On top of the robot's gear case stands a small gearbox that drives the tool's own mechanism. You design the piece between them, which also houses a safety clutch. Heights run down from the gearbox's face.

- Gearbox: 26 mm pilot, 2 mm long; four M4 threads on a 34 mm circle.
- Clutch: 35 mm in diameter, 44 mm long, hanging on the gearbox's shaft from 11 mm down. Its upper clamp screw lies 17 mm down and 10 mm off the axis, and is tightened from the side on the bench.
- Gear case: flat roof with a raised pilot, 45.96 mm in diameter and 2 mm high, and four holes for M5 screws from inside, on a 57 mm circle at 45°.

A motor flange stands 46.5 mm from the axis on one side. An inspection plug, 10 mm across with its seal and 4 mm high, sits on the roof 40.2 mm from the axis. The clutch slips at 3.5 N m. Shafts above and below must line up. Yearly need: 100.

Clutch and gearbox set the height: 11 + 44 mm, and 4 mm over the roof for its pilot and some air, make 59 mm. The bore of 46 mm fits the case's pilot and leaves 5.5 mm round the clutch. One bore thus serves as register and as room, and it is cut in the same chucking as the 26 mm register on top, so the two shafts line up.

The top is 6 mm thick. Four M4 screws go up through it from inside, before the clutch is in; at 3.5 N m each takes 3.5/(4 × 0.017) = 51 N. At the foot the wall is 11 mm thick and holds M5 threads 11.5 mm deep.

An 8 mm hole in the side, 17 mm under the top, lets a key reach the clutch's upper screw. The body is 73 mm in diameter, so 10 mm stay free to the motor flange. Its lowest 12 mm are turned down to 68 mm, and pass the plug with 1.2 mm. It is turned from 6061 and drilled on the mill.

CAD program (build123d, mm):

```python
"""Bell. z runs up: the gear case's roof lies at z = 92, and the gearbox's face at z = 151."""

import math
from build123d import *

def polar(radius, angle):
    return radius * math.cos(math.radians(angle)), radius * math.sin(math.radians(angle))


def circle_of(radius, count, start=0):
    return [polar(radius, start + 360 * k / count) for k in range(count)]


PITCH = {3: 0.5, 4: 0.7, 5: 0.8, 6: 1, 8: 1.25}
CLEARANCE = {3: 3.4, 4: 4.5, 5: 5.5, 6: 6.6, 8: 9}
LEAD = 0.5  # lead-in chamfer
FINE_PITCH = 1  # for sizes that PITCH lacks
ROOF_Z = 92
BELL_R = 36.5
BELL_NECK = 34
BELL_STEP = 104
BELL_BORE = 23
BELL_TOP = 151
BELL_WALL = 6
BELL_SCREWS = circle_of(28.5, 4, 45)
SERVO_PILOT = 26
SERVO_BOLTS = circle_of(17, 4, 45)
CLAMP_ACCESS = 8
BELL_PROFILE = [(BELL_BORE, ROOF_Z, LEAD), (BELL_NECK, ROOF_Z), (BELL_NECK, BELL_STEP), (BELL_R, BELL_STEP, LEAD), (BELL_R, BELL_TOP, LEAD),
                (SERVO_PILOT / 2, BELL_TOP, LEAD), (SERVO_PILOT / 2, BELL_TOP - BELL_WALL), (BELL_BORE, BELL_TOP - BELL_WALL)]
CLUTCH = (35, 44)
CLUTCH_HUB = (30, 12)
CLUTCH_Z, CLUTCH_X, CLUTCH_SEAT = 96, 10, 3.5
CUT = Mode.SUBTRACT


def half_section(points):
    """Half of a turned piece's section, from (radius, z); a third number is a chamfer, or a radius if negative."""
    with BuildSketch(Plane.XZ) as section:
        with BuildLine():
            Polyline(*[p[:2] for p in points], close=True)
        make_face()
        for r, z, edge in [p for p in points if len(p) == 3]:
            corner = section.vertices().sort_by_distance((r, z, 0))[0]
            chamfer(corner, edge) if edge > 0 else fillet(corner, -edge)
    return section.sketch


def turned(points):
    with BuildPart() as body:
        revolve(half_section(points), Axis.Z)
    return body.part


def sleeve(bore, outside, bottom, top):
    return turned([(bore / 2, bottom), (outside / 2, bottom), (outside / 2, top), (bore / 2, top)])


def thread_depth(size, engaged):
    return math.ceil(2 * (engaged + 1.5 * PITCH.get(size, FINE_PITCH))) / 2


def tapped(size, engaged):
    """A blind tapped hole, down from z = 0, for a screw that enters so far."""
    thread, pitch = thread_depth(size, engaged), PITCH.get(size, FINE_PITCH)
    core, floor = (size - pitch) / 2, thread + 2 * pitch
    return turned([(0, -floor), (core, -floor), (core, -thread), (size / 2, -thread), (size / 2, 0), (0, 0)])


def plain(size, depth):
    return sleeve(0, size, -depth, 0)


def facing(point, way):
    """A place whose z points out of the work along way."""
    return Plane(origin=point, z_dir=way).location


def above(z, points=((0, 0),)):
    return [Pos(x, y, z) for x, y in points]


def below(z, points=((0, 0),)):
    return [Pos(x, y, z) * Rot(180, 0, 0) for x, y in points]


def bore_at(places, hole):
    """Takes a hole out of the piece that is being built, at each place."""
    with Locations(*places):
        add(hole, mode=CUT)


def clamp_screws(x, seat_y, levels):
    return [facing((x, seat_y, z), (0, 1, 0)) for z in levels]


CLUTCH_CLAMPS = clamp_screws(CLUTCH_X, CLUTCH_SEAT, [CLUTCH_HUB[1] / 2, CLUTCH[1] - CLUTCH_HUB[1] / 2])

with BuildPart() as bell:
    add(turned(BELL_PROFILE))
    bore_at(above(BELL_TOP, SERVO_BOLTS), plain(CLEARANCE[4], BELL_WALL))
    bore_at(below(ROOF_Z, BELL_SCREWS), tapped(5, 10))
    bore_at([facing((-BELL_R, CLUTCH_X, CLUTCH_Z + CLUTCH_CLAMPS[1].position.Z), (-1, 0, 0))], plain(CLAMP_ACCESS, BELL_R))  # a key reaches the clutch

result = bell.part
```
